This part closes the right side of a small robot's turret, over a circuit board and its leads.

Datum: x forward from the turning axis, y right from the middle plane, z up from the turret floor, in mm.

- Cheek: front edge at x = 28, from y = 28 to 36, with M3 threads at y = 32, z = 19 and 71.
- Floor: M3 thread at (-27, 62.5). The fixed base lies at z = -22.
- Rear cover: side flange at y = 69, with an M3 nut at x = -64, z = 72. Its profile runs from (-73, -15) up to (-73, 80), (-62, 134) and forward to x = -28.
- Leads reach y = 68.
- A motor runs out sideways to y = 118, its axis at x = 0, z = 113. It reaches 26.5 down and back. The cover must come off sideways past it. The motor's four wires leave it at y = 113, down and back at 45 degrees, bow out to 28 from its axis and run in along it to the board.
- Snap-in switch: window 8.8 wide, 13.6 high, at x = -47, z = 10.
- 400 a year, for classrooms.

Leads out to 68 mm and a flange at 69 mm put the side wall's outer face at y = 70, in 1 mm sheet. At 400 a year I cut DC01 by laser, bend it, brush the edges and powder-coat it white.

The front flange lies on the cheek's edge. Two 45 degree bends lead from it to the side wall and stiffen the front corner. A 12 mm tab folds in onto the floor, between relief cuts that let it bend alone. Four M3 screws hold the cover: two in front, one in the tab, one into the rear cover's nut. Their holes are 3.8 mm, because three bends add up their scatter.

The upper edge stays at z = 86 under the motor, then slopes up behind it to x = -28. That clears the motor by 0.5 mm below and 1.5 mm behind, so the cover slides off with the motor in place. The slope passes 26 mm from the motor's axis and the motor's wires bow out to 28 mm, so press them in by 2 mm as the cover passes. The rear edge follows the rear cover's profile.

The part in CadQuery (millimetres):

```python
"""Right cover. Here z counts from 36 mm below the turret floor's top and y points left: the cover is drawn at positive y, then mirrored to the right side."""

import math

import cadquery as cq

COVER_HOLE = 3.8  # for M3, with room for the bends' scatter
FLOOR_Z = 30
FLOOR_T = 6
FLOOR_TOP = FLOOR_Z + FLOOR_T
CHEEK_Y = 28
CHEEK_T = 8
CHEEK_FRONT = 28
CHEEK_MID = CHEEK_Y + CHEEK_T / 2
FRONT_SCREW_Z = (55, 107)
SHEET_T, BEND_R = 1, 1.5
EDGE_BREAK = 0.2  # brushed on all cut edges but those of round holes
COVER_Y, COVER_REAR, COVER_CHAMFER, COVER_FRONT_TOP = 70, -73, 15, 122
SKIRT_Z, SKIRT_X, CREASE_Z, COVER_TOP, COVER_TOP_X = 21, -38, 116, 170, -62
WING_X = -28
SLOPE_X = -10
SLOPE_Z = 140
TAB_X, TAB_W, TAB_L, TAB_SCREW_Y = -27, 12, 13, 62.5
LAP_SCREW_X = -64
LAP_SCREW_Z = (32, 108)
SWITCH_AT, SWITCH_CUT = (-47, 46), (8.8, 13.6)  # KCD11 rocker


def round_off(sketch, *corners):
    """Fillets the corner of the sketch that lies nearest each (x, y, radius)."""
    for x, y, r in corners:
        sketch.vertices(cq.selectors.NearestToPointSelector((x, y, 0))).fillet(r).reset()
    return sketch


def bent_strip(*line):
    """The section of bent sheet whose outer face runs through these points, with the metal on the left."""
    ways = [(cq.Vector(*b) - cq.Vector(*a)).normalized() for a, b in zip(line, line[1:])]
    lefts = [cq.Vector(-w.y, w.x) for w in ways]
    inner = [cq.Vector(*p) + (a + b) * (SHEET_T / (1 + a.dot(b))) for p, a, b in zip(line, lefts[:1] + lefts, lefts + lefts[-1:])]
    section = cq.Sketch().polygon([*line, *[(p.x, p.y) for p in inner[::-1]], line[0]]).reset()
    return round_off(section, *[(p.x, p.y, BEND_R) for p in inner[1:-1]], *[(*p, BEND_R + SHEET_T) for p in line[1:-1]])


def cut_edges(sheet):
    """The edges between a bent sheet's two skins and its outline, slots and windows."""
    faces = sorted(sheet.faces().vals(), key=lambda f: f.Area())
    skins, edges = list(faces[-2:]), []
    for skin in skins:
        for edge in skin.Edges():
            other = next(f for f in faces if f is not skin and any(edge.isSame(e) for e in f.Edges()))
            middle = edge.positionAt(0.5)
            if skin.normalAt(middle).getAngle(other.normalAt(middle)) > math.radians(1):
                edges += [] if edge.IsClosed() else [edge]
            elif other not in skins:
                skins.append(other)
    return edges


COVER_FRONT = CHEEK_FRONT + SHEET_T
COVER_EDGE_Z = FLOOR_TOP + 0.5  # clear of the floor
RELIEF_W, RELIEF_Z = 1.5, FLOOR_TOP + SHEET_T + BEND_R + 1
SIDE_PLAN = ((COVER_FRONT, CHEEK_Y), (COVER_FRONT, COVER_Y - COVER_CHAMFER), (COVER_FRONT - COVER_CHAMFER, COVER_Y), (COVER_REAR, COVER_Y))
BACK_SECTION = ((WING_X, COVER_TOP), (COVER_TOP_X, COVER_TOP), (COVER_REAR, CREASE_Z), (COVER_REAR, SKIRT_Z))


def side_outline(front):
    """A side cover seen from the side, as far forward as front, without its tab."""
    outline = cq.Sketch().polygon([
        (COVER_REAR, SKIRT_Z), (SKIRT_X, SKIRT_Z), (SKIRT_X, COVER_EDGE_Z), (front, COVER_EDGE_Z), (front, COVER_FRONT_TOP), (SLOPE_X, COVER_FRONT_TOP),
        (WING_X, SLOPE_Z), *BACK_SECTION,
    ]).reset()
    round_off(outline, (SKIRT_X, SKIRT_Z, 4), (SKIRT_X, COVER_EDGE_Z, 2), (SLOPE_X, COVER_FRONT_TOP, 6), (WING_X, SLOPE_Z, 6), (WING_X, COVER_TOP, 2), (COVER_TOP_X, COVER_TOP, BEND_R + SHEET_T))
    return (
        outline.push([(TAB_X, (RELIEF_Z + FLOOR_TOP) / 2)])
        .rect(TAB_W + 2 * RELIEF_W, RELIEF_Z - FLOOR_TOP, mode="s")
        .reset()
    )


left = False

cover = cq.Workplane("XY").placeSketch(bent_strip(*SIDE_PLAN)).extrude(COVER_TOP)
cover = cover.intersect(cq.Workplane("XZ").placeSketch(side_outline(COVER_FRONT + 1)).extrude(COVER_Y + 1, both=True))

tab = bent_strip((COVER_Y - TAB_L, FLOOR_TOP), (COVER_Y, FLOOR_TOP), (COVER_Y, RELIEF_Z))
cover = cover.union(cq.Workplane("YZ", origin=(TAB_X, 0, 0)).placeSketch(tab).extrude(TAB_W / 2, both=True))

cover = cover.cut(
    cq.Workplane("XY", origin=(TAB_X, TAB_SCREW_Y, FLOOR_TOP)).circle(COVER_HOLE / 2).extrude(SHEET_T)
)
cover = cover.cut(
    cq.Workplane("YZ", origin=(COVER_FRONT, 0, 0))
    .pushPoints([(CHEEK_MID, z) for z in FRONT_SCREW_Z])
    .circle(COVER_HOLE / 2)
    .extrude(-SHEET_T)
)

side = cq.Workplane("XZ", origin=(0, COVER_Y, 0))
cover = cover.cut(
    side.pushPoints([(LAP_SCREW_X, z) for z in LAP_SCREW_Z[not left:]]).circle(COVER_HOLE / 2).extrude(SHEET_T)
)
if not left:
    cover = cover.cut(side.pushPoints([SWITCH_AT]).rect(*SWITCH_CUT).extrude(SHEET_T))

cover = cover.newObject(cut_edges(cover)).chamfer(EDGE_BREAK)
if not left:
    cover = cover.mirror("XZ")

result = cover
```
